Sets how hard a pedal's jaw grips the cleat.

- Passes through a 4.3 mm hole in the jaw's tail, 2 mm thick; distances run inward from the tail's outer face. On one side that face is flat only to 1.6 mm from the screw's axis, where a bend of 5 mm outside radius begins.
- Draws a tapped M4 x 0.7 nut plate, whose far face moves between 7.2 and 9.6 mm.
- Springs pull the screw inward at all times, with about 100 N at the slackest setting and 480 N at most.
- The tail has four conical dimples, 2 mm across, on a 3.4 mm radius. The rider should feel four clicks a turn, and the setting must hold on rough trails.
- The screw must not come out of the nut plate when slackened fully.
- Turned by the rider with an ordinary hexagon key, in mud and water.
- Needed: 100,000 a year.

The springs already pull the head against the tail, so the head itself can be the detent. Four bumps, 0.25 mm high, sit under it on the dimples' radius. At each click the screw lifts out against the springs, and they pull it back in.

That asks for a wide head: 9.4 mm across the flange, which covers the dimples and keeps dirt out of the two on the flat. The other two lie at the tail's bend, where the face falls away and leaves a gap of up to 0.25 mm at their edges, so they must be packed with waterproof grease at assembly. The raised middle has a socket for a 3 mm key, 2 mm deep.

Cold heading forms head, socket and bumps together, and the thread is rolled. The steel is C10C, soft enough to head, and chrome plating protects it from rust. Only the head is case-hardened, for the bumps and socket, because the tip must stay soft: it is staked out to 4.6 mm once the nut plate is on. The screw is 10.4 mm long under the head, so the staked end sits just past the nut plate's slackest position, with room for the lift of a click.

CAD program (CadQuery, mm):

```python
"""Tension screw."""

import math
import cadquery as cq

SCREW_D = 4
SCREW_PITCH = 0.7

BACK_L = 12.8
CLICKS = 4
CLICK_R = 3.4
CLICK_H = 0.25
NUT_DOWN = 4.4
NUT_TRAVEL = 7 * SCREW_PITCH / CLICKS  # the nut plate moves seven clicks each way from its middle setting
ADJUSTER_HEAD_D, ADJUSTER_HEAD_H, ADJUSTER_AF, ADJUSTER_DEPTH = 9.4, 2.8, 3.05, 2
ADJUSTER_HEAD = [(SCREW_D / 2, 0), (ADJUSTER_HEAD_D / 2, 0), (ADJUSTER_HEAD_D / 2, 1, 0.4), (3.9, 1.1),
                 (3.3, ADJUSTER_HEAD_H, 1), (0, ADJUSTER_HEAD_H)]
RIDGE = [(CLICK_R - 0.4, 0), (CLICK_R - 0.1, -CLICK_H), (CLICK_R + 0.1, -CLICK_H), (CLICK_R + 0.4, 0)]
BUMPS_AF = 5.3  # the bumps are what the corners of a square keep of a ridge under the head
STAKE_D, STAKE_H = 4.6, 0.5  # the staked tip keeps screw and nut plate together
ADJUSTER_L = BACK_L - NUT_DOWN + NUT_TRAVEL + STAKE_H + CLICK_H + 0.05
STAKED_TIP = [(0, -ADJUSTER_L), (STAKE_D / 2, -ADJUSTER_L), (STAKE_D / 2, 0.2 - ADJUSTER_L), (SCREW_D / 2, STAKE_H - ADJUSTER_L)]


def outline(corners):
    """A sketch through corners (x, y) or (x, y, radius)."""
    points = [c[:2] for c in corners]
    sketch = cq.Sketch().polygon(points + points[:1])
    for x, y, radius in (c for c in corners if len(c) > 2):
        sketch = sketch.vertices(cq.selectors.NearestToPointSelector((x, y, 0))).fillet(radius).reset()
    return sketch


screw = (
    cq.Workplane("XZ")
    .placeSketch(outline(STAKED_TIP + ADJUSTER_HEAD))
    .revolve(360, (0, 0, 0), (0, 1, 0))
    .faces(">Z")
    .workplane(origin=(0, 0, ADJUSTER_HEAD_H))
    .polygon(6, 2 * ADJUSTER_AF / math.sqrt(3))
    .cutBlind(-ADJUSTER_DEPTH)
)

bumps = (
    cq.Workplane("XZ")
    .polyline(RIDGE)
    .close()
    .revolve(360, (0, 0, 0), (0, 1, 0))
    .intersect(cq.Workplane("XY").box(BUMPS_AF, BUMPS_AF, 1))
)

result = screw.union(bumps)
```
